Eight kneeling Scottish riflemen, with bayonets fixed, are the pawns of one army in a figural chess set. Each is glued to a plinth with a flat top 20 mm in diameter and a 5 mm hole, 7 mm deep, on its axis. A pawn must look lower than the standing men, who rise 55 mm or more above their plinths, and must stay within a 34.5 mm square. Fingers will grasp him by the bonnet or the rifle, with up to 5 N sideways while the plinth is held. With 40 sets a year, 320 are needed, all painted.

Kneeling keeps him to about 46 mm at the tip of his hackle, clearly lower than a standing man. He is printed in resin: even at 320 a year a print needs no tooling, and folds, fingers and belts come out in one piece.

The kilt, with 14 folds, runs down into the base all round, so his weight and any push don't hang on thin legs. The rifle is the risk. Its butt is sunk in the base, the right hand holds it, and the bayonet runs up against the tails of the feather bonnet and is fused to them. Only its last few millimetres are free, and it ends below the bonnet's top. The blade is at least 1 mm thick.

Sporran, pouch and shoulder belt lie on the body. A 4.5 mm peg, 6 mm long, goes into the plinth. The resin stays brittle, so the 5 N needs a test.

CAD program (CadQuery, mm):

```python
"""Highlander."""

from math import cos, pi, sin
import cadquery as cq

GAP = 0.5
GROUND_R = 10
GROUND_T = 2.5
PEG_D = 5
PEG_L = 6
BELT_T, BARREL_R, FOLD = 0.4, 1.05, 0.09  # a fold's depth against the cloth's girth


def ground():
    peg_r = (PEG_D - GAP) / 2
    profile = [(0, -PEG_L), (peg_r, -PEG_L), (peg_r, 0), (GROUND_R, 0), (GROUND_R, 1.5), (GROUND_R - 1.5, GROUND_T), (0, GROUND_T)]
    return cq.Workplane("XZ").polyline(profile).close().revolve(360, (0, 0, 0), (0, 1, 0)).val()


def section(wide, deep, folds):
    """An oval, smooth or gathered into folds."""
    count = 2 * (folds or 4)
    rim = [cq.Vector(wide * cos(2 * pi * k / count), deep * sin(2 * pi * k / count), 0) * (1 - FOLD * (folds and k % 2)) for k in range(count)]
    if folds:
        return cq.Wire.assembleEdges([cq.Edge.makeSpline([rim[k - 1], rim[k], rim[k + 1]], parameters=[0, 1, 2]) for k in range(0, count, 2)])
    return cq.Wire.assembleEdges([cq.Edge.makeSpline(rim, periodic=True, parameters=list(range(count + 1)))])


def carved(*rows, folds=0):
    """A flowing body through sections (x, y, z, half width, half depth) that stand square to its line; one size makes a section round."""
    spots, across = [cq.Vector(*row[:3]) for row in rows], cq.Vector(1, 0, 0)
    runs = [(b - a).normalized() for a, b in zip(spots, spots[1:])]
    wires = []
    for row, spot, before, after in zip(rows, spots, runs[:1] + runs, runs + runs[-1:]):
        way = (before + after).normalized()
        across = across - way * across.dot(way)
        wires.append(section(row[3], row[-1], folds).moved(cq.Location(cq.Plane(spot, across, way))))
    return cq.Solid.makeLoft(wires)


def fused(*parts):
    first, *others = [solid for part in parts for solid in part.Solids()]
    return first.fuse(*others).clean()


TORSO = [(0, 0.4, 2.4, 1.5), (0, 0.4, 0.8, 4.2, 2.4), (0, 0.3, -1.6, 5.6, 3.2), (0, 0, -5.5, 5.1, 3.7), (0, 0, -10.5, 4.1, 3),
         (0, 0.1, -15, 4.7, 3.3), (0, 0.2, -19, 3.9, 2.6)]
BONNET = [(0, 0.1, 7.4, 3, 3.4), (0, 0.2, 9.5, 4, 4.2), (-0.2, 0.3, 12.5, 4.2, 4.4), (-0.3, 0.3, 14.6, 3), (-0.3, 0.3, 15.4, 1.2)]
UPPER_ARM = [(-0.25, 0.7), (-0.1, 1.8), (0.25, 2.2), (0.65, 2), (1, 1.7), (1.17, 0.7)]  # as (share of the length, radius)
FOREARM = [(-0.2, 0.6), (0, 1.5), (0.35, 1.8), (0.7, 1.6), (1, 1.45)]
ARMS = {"rifle": [(8.4, 3.2, -7.4), (7.9, -1.3, -7.2)], "knee": [(7.8, -0.8, -7.6), (6.3, -5.4, -10.6)]}  # elbow and wrist


def head():
    eyes = cq.Workplane(origin=(0, -3.5, 6.6)).pushPoints([(-1.2, 0), (1.2, 0)]).sphere(0.8)
    mouth = cq.Workplane(origin=(0, -3.3, 4.5)).box(1.6, 1.4, 0.4)
    ears = cq.Workplane(origin=(0, 0, 5.9)).pushPoints([(-2.25, 0), (2.25, 0)]).sphere(0.7)
    return (
        cq.Workplane(obj=carved((0, -1.7, 2.9, 0.8), (0, -1.1, 3.7, 1.8, 2), (0, -0.4, 5.3, 2.4, 2.9), (0, -0.1, 7.2, 2.5, 3), (0, 0, 8.6, 1.7, 2.1)))
        .union(carved((0, -2.6, 7.2, 0.3), (0, -3, 6.2, 0.4, 0.6), (0, -3.2, 5.3, 0.6, 0.8)))  # nose
        .cut(eyes)
        .cut(mouth)
        .union(ears)
        .union(carved((0, 0.5, 0.5, 2.1), (0, 0.3, 3, 1.8), (0, 0.2, 5.6, 1.7)))  # neck
        .union(carved(*BONNET, folds=9))
        .val()
    )


def arm(side, pose):
    """A sleeve, and a hand with fingers and thumb."""
    shoulder, elbow, wrist = [cq.Vector(side * x, y, z) for x, y, z in [(4.9, 0.3, -1.7), *ARMS[pose]]]
    parts = [carved(*[(*(a + (b - a) * share).toTuple(), r) for share, r in rows])
             for a, b, rows in ((shoulder, elbow, UPPER_ARM), (elbow, wrist, FOREARM))]
    cuff = cq.Location(cq.Plane(wrist, normal=wrist - elbow))
    fingers = carved((0, 0, -1.5, 0.9), (0, 0, 0.4, 1.05), (0, 0, 1.9, 1.4, 1.1), (0, 0.2, 3.4, 1.1, 0.7), folds=6)
    thumb = carved((0.2 * side, 0, 0.5, 0.5), (1.1 * side, 0.5, 1.5, 0.6), (1.3 * side, 1, 2.6, 0.45))
    return fused(*parts, fingers.moved(cuff), thumb.moved(cuff))


def torso(sash):
    """With a waist belt, and a belt over the shoulder; sash is its slope."""
    girth = carved(*[(x, y, z, *[half + BELT_T for half in halves]) for x, y, z, *halves in TORSO])
    waist_belt = cq.Workplane(origin=(0, 0, -10.6)).box(20, 20, 2.2).val()
    shoulder_belt = cq.Workplane().box(20, 20, 1.6).rotate((0, 0, 0), (0, 1, 0), sash).translate((0, 0, -4.6)).val()
    return fused(carved(*TORSO), girth.intersect(fused(waist_belt, shoulder_belt)))


def bust(z, y, right, left, hem, flare, folds, sash):
    """From the hat to the kilt, which ends hem below the shoulders."""
    skirt = carved((0, 0, -10.5, 3.6, 2.5), (0, 0, -14.5, 5.6, 4.1), (0, 0, -(14.5 + hem) / 2, 2.9 + flare / 2, 2.2 + 0.4 * flare),
                   (0, 0, -hem, flare, 0.8 * flare), folds=folds)
    return [part.moved(cq.Location((0, y, z))) for part in (torso(sash), skirt, head(), arm(-1, right), arm(1, left))]


def boot(x, y, z, turn):
    shoe = carved((0, 2.3, 0.8, 0.8), (0, 1.2, 0.9, 1.7, 1.6), (0, -1.4, 0.8, 1.7, 1.5), (0, -3.7, 0.5, 1.4, 1), (0, -4.7, 0.4, 0.6))
    return shoe.moved(cq.Location((x, y, z), (0, 0, 1), turn))


def kneeling(hem, flare, folds, right, blade, butt_x):
    """A rifleman on his right knee; the rifle leans on his shoulder, and its bayonet on his hat."""
    legs = [carved((-2, 1, 14, 2.4), (-3, -0.6, 8.5, 2.6), (-3.6, -2.2, 4, 2.1), (-3.7, -2.6, 1.5, 1.5)),
            carved((-3.6, -2, 3.6, 1.5), (-3.5, 2, 3.9, 2), (-3.3, 6, 3.6, 1.4), (-3.2, 8, 2.8, 0.9)),
            carved((1.6, 1.2, 13, 2.3), (3.4, -2.6, 14, 2.6), (4.6, -5.6, 14.6, 2.2), (5, -7, 14.7, 1.5), (5.1, -7.6, 14.7, 0.5)),
            carved((4.9, -6.2, 15.6, 1.4), (4.6, -5.2, 11, 2.05), (4, -4, 6, 1.5), (3.8, -3.4, 1.5, 1.4)), boot(3.8, -3.6, GROUND_T, 20)]
    slope = cq.Location((butt_x, -4.2, 1.3), (1, 0, 0), -9)
    rifle = carved((0, 0, 0, 1.1, 1.9), (0, 0, 11, 1.1, 1.4), (0, 0, 22, 1.15), (0, 0, 33, BARREL_R)).moved(slope)
    bayonet = carved(*blade).moved(slope)
    return [*bust(29, 1, right, "knee", hem, flare, folds, sash=48), *legs, rifle, bayonet]


sporran = carved((0.4, -2.4, 16, 1.2, 0.9), (0.5, -3.8, 12.5, 2.2, 1.4), (0.6, -4.7, 7.5, 2.9, 1.5), (0.6, -4.6, 4, 1.9, 1), folds=7)
hackle = carved((2.9, -0.4, 37.5, 0.6), (3.7, -0.4, 41, 1.1), (3.4, -0.2, 44, 1.2), (2.8, 0, 45.5, 0.6), folds=5)
tails = carved((-3, 1.6, 42.5, 0.9), (-4.4, 1.6, 38.5, 1.7, 2.1), (-4.5, 1.6, 34, 1.5, 1.9), (-4.1, 1.6, 28.6, 0.9, 1.2), folds=5)
pouch = cq.Workplane().box(3.4, 2.4, 3).rotate((0, 0, 0), (0, 0, 1), -25).translate((-2.8, -2.2, 17.4)).val()
blade = [(0, 0, 31, 0.6), (0, 0.1, 35, 0.75, 0.9), (0, 0, 41, 0.5)]

result = cq.Workplane(obj=fused(*kneeling(26.9, 7.4, 14, "rifle", blade, -6.2), sporran, hackle, tails, pouch, ground()))
```
